We need a fixed housing for the output end of a prosthetic elbow's gear, 100 a year. It supports the output bearing, ends the elbow's travel and anchors its lock.

Measure along the axis from the gear ring's front face. The frame's 50 mm bore runs on 3 mm past that face, and eight M3 screws of class 12.9 with 4.5 mm heads pass through on a 44 mm circle. The gear's cup needs 38 mm clear as far as 16.7 mm, tapering to 34.4 mm at 18.5. The bearing is 25 × 32 × 4 mm, its inner face at 21.4. The elbow's cover leaves room 46 mm across as far as 17.7 mm, tapering to 35 mm at 22, and 35 mm from there to 24.9.

Two opposite output lugs, 9.5 mm wide, swing 130° between 14 and 21.1 mm. Seen from the output side, the middle of one lug runs from 41.5° to 171.5° anticlockwise from a screw. The lock ring has a 43 mm bore with 48 slots, 1.6 mm wide and 1 mm deep at the flanks; each screw lies midway between two of them. It stands at 11.4 to 15.4 mm when shut and draws back 1.8 mm. Locked, it passes 70 N m into this housing; the stops take 18 N m.

Everything here shares one axis, so the bell is turned from 7075-T6. The windows are then opened with a side cutter, and keys and bearing seat are cut in the same set-up.

The lugs need 130° each, which leaves two wedge-shaped pillars with sides at 50° to each other. Their sides are set so that a lug's flank lies flat on them at each end of the travel. The pillars also carry the bearing's seat, bored 31.98 mm for a press fit.

Twelve keys, 1.5 mm wide, guide the lock ring; there are none in line with the pillars. Each touches the ring over 1 × 2.3 mm. At 70 N m the keys share 3.2 kN. If only eight bear, that is 400 N each, or 175 MPa against about 500 MPa yield. A relief groove along each key's root clears the slot's corners.

The screws hold 8 × 3 kN × 0.15 × 22 mm = 79 N m by friction. Slots 4.6 mm wide let their heads down to the 3 mm flange.

The model, in build123d:

```python
"""Gear bell. z runs along the axis toward the output; the gear ring's front face is at z = 5."""

import math
from build123d import *

CUT = Mode.SUBTRACT
FLEXION = 74
ELBOW_RANGE = (15, 145)
FRAME_Y1 = 8
SPLINE_Y = 5
SPLINE_BOLTS = 22
OUTPUT_Y = 22.5
SPLINE_SCREWS = 8
OUTPUT_BEARING_Y = 26.4
STOP_LUG_W = 9.5
STOP_LUG_ANGLE = 112.5
STOP_LUG_Y = 19
STOP_GAP = 0.3
LOCK_TEETH = 48
LOCK_BORE_R = 21.5
LOCK_TIP_R = 22.5
LOCK_R = 24.7
LOCK_SLOT = 1.6
LOCK_KEY = 1.5
LOCK_PITCH, LOCK_ROOT_R = 360 / LOCK_TEETH, LOCK_BORE_R - STOP_GAP
LOCK_Y = 16.4
LOCK_STROKE = 1.8


def polar(r, angle):
    return r * math.cos(math.radians(angle)), r * math.sin(math.radians(angle))


def broken(points):
    """The corners of an outline; a third number chamfers that corner."""
    out = []
    for before, p, after in zip([points[-1], *points], points, [*points[1:], points[0]]):
        for q in (before, after) if len(p) > 2 else (None,):
            share = p[2] / math.dist(p[:2], q[:2]) if q else 0
            out.append((p[0] + (q[0] - p[0]) * share, p[1] + (q[1] - p[1]) * share) if q else p)
    return out


def outline(points, mode=Mode.ADD):
    corners = broken(points)
    clockwise = sum(a[0] * b[1] - a[1] * b[0] for a, b in zip(corners, corners[1:] + corners[:1])) < 0
    Polygon(*(corners[::-1] if clockwise else corners), align=None, mode=mode)


def turned(points, mode=Mode.ADD):
    """Revolves an outline of (radius, z) about z."""
    with BuildSketch(Plane.XZ) as profile:
        outline(points)
    revolve(profile.sketch, Axis.Z, mode=mode)


CUP_ROOM_R, WEB_Y, NOSE_Y = 19, OUTPUT_Y + 1, 29.8  # the gear's keep-clear room: 38 across, and 1 behind the diaphragm
CUP_ROOM_CORNER = [(17.2, WEB_Y), (CUP_ROOM_R, 21.7)]
PILLAR_R = 15.2
NOSE_R = 17.2
BEARING_SEAT = 31.98
SCREW_ROOM = 4.6
WINDOW_Y, KEY_Y, KEY_RELIEF_R = STOP_LUG_Y - STOP_GAP, LOCK_Y - LOCK_STROKE - 0.2, LOCK_BORE_R - 0.1
GEAR_BELL_PROFILE = [(CUP_ROOM_R, SPLINE_Y, 0.3), (24.99, SPLINE_Y, 0.3), (24.99, FRAME_Y1), (LOCK_TIP_R, FRAME_Y1), (LOCK_TIP_R, 22.7), (NOSE_R, 27), (NOSE_R, NOSE_Y), (BEARING_SEAT / 2, NOSE_Y, 0.3),
                     (BEARING_SEAT / 2, OUTPUT_BEARING_Y), (PILLAR_R, OUTPUT_BEARING_Y), (PILLAR_R, WEB_Y), *CUP_ROOM_CORNER]
PILLAR_ANGLE, PILLAR_HALF = STOP_LUG_ANGLE - 90 + FLEXION - sum(ELBOW_RANGE) / 2, 90 - (ELBOW_RANGE[1] - ELBOW_RANGE[0]) / 2
KEY_ANGLES = [a for a in (LOCK_PITCH * (k + 1.5) for k in range(0, LOCK_TEETH, 3)) if a % 180 > 360 / SPLINE_SCREWS]  # two between each pair of screws, but none at the pillars

with BuildPart() as bell:
    turned(GEAR_BELL_PROFILE)
    with BuildSketch(Plane.XY.offset(KEY_Y)):  # keys for the lock ring, with a relief along each root
        Circle(LOCK_R)
        Circle(LOCK_ROOT_R, mode=CUT)
        with Locations(*[Rot(0, 0, a) * Pos(KEY_RELIEF_R, 0) for a in KEY_ANGLES]):
            Rectangle(3, LOCK_KEY + LOCK_SLOT, mode=CUT)
            with GridLocations(0, LOCK_KEY + LOCK_SLOT, 1, 2):
                SlotCenterPoint((1, 0), (0, 0), LOCK_SLOT)
    extrude(amount=NOSE_Y - KEY_Y, mode=CUT)
    with BuildSketch(Plane.XY.offset(WINDOW_Y)):  # windows; a lug's flank lies flat on the pillar at each end of the range
        Circle(LOCK_R)
        with PolarLocations(STOP_LUG_W / 2 / math.sin(math.radians(PILLAR_HALF)), 2, PILLAR_ANGLE):
            outline([(0, 0), polar(20, -PILLAR_HALF), polar(20, PILLAR_HALF)], CUT)
    extrude(amount=OUTPUT_BEARING_Y - WINDOW_Y, mode=CUT)
    with BuildSketch(Plane.XY.offset(FRAME_Y1)):  # ways for the screws' heads
        with PolarLocations(SPLINE_BOLTS, SPLINE_SCREWS):
            SlotCenterPoint((1, 0), (0, 0), SCREW_ROOM)
    extrude(amount=NOSE_Y - FRAME_Y1, mode=CUT)
    with PolarLocations(SPLINE_BOLTS, SPLINE_SCREWS):
        Hole(1.6)

result = bell.part
```
